- Keeps mud off the screws in the middle of a robot's drive wheel; it comes off for service.
- Datum: the wheel's outer face, which is also the robot's permitted width. Nothing may stand beyond it.
- Inside its rim the wheel lies 2 mm below the datum. There it has a recess 89 mm across, with its floor 4 mm below the datum, in which eight 7 mm screw heads stand on an 80 mm circle. In its middle is a 54 mm bore that goes down to 10 mm.
- Six screw heads stand on the bore's floor, up to 5 mm below the datum and within 37 mm across.
- Turns with the wheel at up to 100 rpm.
- Knocks from kerbs, water, -20 to +60 °C.
- Must come off with a screwdriver.
- Quantity: 160 a year.

With no room for screw heads outside the wheel, the cap holds itself by a press fit. It is turned from 6061, the shape being round apart from two notches.

A ring 54.09 mm across enters the 54 mm bore by 4 mm. The 0.09 mm of interference strains it by 0.17%, at most 115 MPa, so it springs back and can be fitted again. The ring is only 2 mm thick, which keeps the pressing force low.

A 61 mm flange, 4 mm thick, lies in the recess, 6 mm inside the eight heads, and ends flush with the wheel's face. Behind the 2 mm front wall the cap is hollow to 50 mm across, which leaves 3 mm over the screw heads.

Two notches, 10 mm wide and 1 mm high, are milled under the flange's edge for a screwdriver. The outer edge has a 1.5 mm chamfer.

The part in OpenSCAD (millimetres):

```openscad
// Hub cap. Z is the wheel's axis and points outward; the datum, the wheel's outer face, lies at z = 200.

$fn = 96;

eps = 0.01;
LEAD_IN = 0.4;  // chamfer at bores, spigots and shaft ends

TRACK_Y = 169;
TRACK_W = 62;

face = TRACK_Y + TRACK_W / 2;
rim_r = 30.5;
spigot_r = 27.045;
rim_chamfer = 1.5;

module oblong(x0, x1, y0, y1, corner) {
    offset(r = corner)
        offset(delta = -corner)
            translate([x0, y0])
                square([x1 - x0, y1 - y0]);
}

difference() {
    rotate_extrude()
        polygon([
            [0, face],
            [0, face - 2],
            [25, face - 2],
            [25, face - 8],
            [spigot_r - LEAD_IN, face - 8],
            [spigot_r, face - 8 + LEAD_IN],
            [spigot_r, face - 4],
            [rim_r, face - 4],
            [rim_r, face - rim_chamfer],
            [rim_r - rim_chamfer, face]
        ]);

    for (angle = [0, 180])  // notches to pry it off
        rotate([0, 0, angle])
            translate([0, 0, face - 4 - eps])
                linear_extrude(1 + eps)
                    oblong(27.5, 40, -5, 5, 3.2);
}
```
